- Joins the two servos of a robot's pan-and-tilt head: it turns with the lower one and carries the upper one.
- Datum: the pan servo's horn face at z = 0, on the pan axis; mm.
- Horn: 20 across, four M2 threads on a 14 circle.
- Tilt servo: case 42.1 × 21.4 in plan, lower end at z = 10, two M2.5 threads in that end, 36 apart. Its shaft lies at z = 40.
- The head sweeps down to z = 22.7 above the middle.
- The chest below has a 72 hole in a flat dish of 90; the dish's floor is at z = -2. A screwdriver reaches up through the hole.
- Camera and servo leads pass from chest to head behind the tilt servo.
- Each servo gives 2 N m; pan ±80°.
- Visible, indoors, 100 a year.

Between the horn and the tilt servo there are only 10 mm, and both must be screwed there. I fill that height with a solid floor and let the screws' heads sink into it. The M2 screws go in from above and clamp 2 mm on the horn. The M2.5 screws come from below, outside the horn, and clamp 3 mm under the servo.

The servo stands in a pocket 9 mm deep with 0.3 mm of play a side, so the pocket's walls only place it, and the two small screws take the tilting torque. The case would tip over the edge of its flat end, which a 2 mm rounding leaves 8.7 mm from the screws: 2000 / 8.7 = 230 N, or 115 N a screw. Under a 4.5 mm head on a 2.9 mm hole that is 12 MPa, against some 45 MPa for PA12. If the screws work loose, the walls catch the servo only after about 5°, as its foot slides too: 0.6 mm of play in all, over the 7 mm of wall above the rounding. Behind it a 26 × 14 mm window passes the leads.

Outside, it is a low dome, 84 mm across and 19 mm high, which covers the 72 mm hole and clears the dish by 3 mm all round. The top stays 3.7 mm under the sweeping head. PA12 printed from powder suits the crossing holes at 100 a year. It is sanded and painted.

CAD program (FreeCAD, mm):

```python
"""Turntable. A low dome on the pan servo's horn, in which the tilt servo stands.

The pan axis is at x = 0, y = -15, and the horn's face at z = -6: the brief's heights are 6 more than those here. The front is toward -y.
"""

import math
import FreeCAD as App
import Part
from FreeCAD import Vector

UP = Vector(0, 0, 1)
DOWN = Vector(0, 0, -1)
SIDES = (-1, 1)
CLEARANCE = {2: 2.4, 2.5: 2.9}
COUNTERBORE = {2: 4.3, 2.5: 5}


def span(width, middle=0):
    return (middle - width / 2, middle + width / 2)


def polar(r, degrees, z=0):
    return Vector(r * math.cos(math.radians(degrees)), r * math.sin(math.radians(degrees)), z)


def bolt_circle(d, z, count=6, start=0):
    return [polar(d / 2, start + k * 360 / count, z) for k in range(count)]


NECK_Y = -15
TILT_Z = 34
SERVO_L = 40
SERVO_W = 21.4
SERVO_H = 51.1
SERVO_AXIS = 10
HORN_T = 4
SERVO_CASE = SERVO_H - 2 * HORN_T - 1
TURNTABLE_D = 84
TURNTABLE_Z = -6
TURNTABLE_TOP = 13
SERVO_END_SCREWS = [Vector(s * 18, NECK_Y, TILT_Z - (SERVO_L - SERVO_AXIS + 3)) for s in SIDES]
HORN_SCREWS = [Vector(0, NECK_Y, 0) + at for at in bolt_circle(14, TURNTABLE_Z + 2, 4, 45)]


def block(x, y, z, r=0):
    """A box between pairs of places, with its upright edges rounded."""
    box = Part.makeBox(x[1] - x[0], y[1] - y[0], z[1] - z[0], Vector(x[0], y[0], z[0]))
    if r:
        upright = [e for e in box.Edges if e.BoundBox.ZLength > (z[1] - z[0]) / 2]
        box = box.makeFillet(r, upright)
    return box


def clear_for(d, grip, seats, out, sink):
    """Clearance holes over the grip, with counterbores; sink is how deep the heads lie."""
    holes = []
    for at in seats:
        floor = at - out * (grip + 0.3)
        shank = Part.makeCylinder(CLEARANCE[d] / 2, grip + 0.3 + sink, floor, out)
        head = Part.makeCylinder(COUNTERBORE[d] / 2, sink, at, out)
        holes.append(shank.fuse(head).removeSplitter())
    return holes


seat = TILT_Z + SERVO_AXIS - SERVO_L
table = Part.makeCylinder(TURNTABLE_D / 2, TURNTABLE_TOP - TURNTABLE_Z, Vector(0, NECK_Y, TURNTABLE_Z), UP)
rim = [e for e in table.Edges if e.BoundBox.ZMin > TURNTABLE_TOP - 0.01]
table = table.makeFillet(14, rim)
table = table.cut(block(span(SERVO_CASE + 0.6), span(SERVO_W + 0.6, NECK_Y), (seat, TURNTABLE_TOP + 1)))
table = table.cut(block(span(26), span(14, NECK_Y + 22), (TURNTABLE_Z - 1, TURNTABLE_TOP + 1), 5))
for hole in clear_for(2, 2, HORN_SCREWS, UP, 20) + clear_for(2.5, 3, SERVO_END_SCREWS, DOWN, 20):
    table = table.cut(hole)

result = table.removeSplitter()
Part.show(result)
```
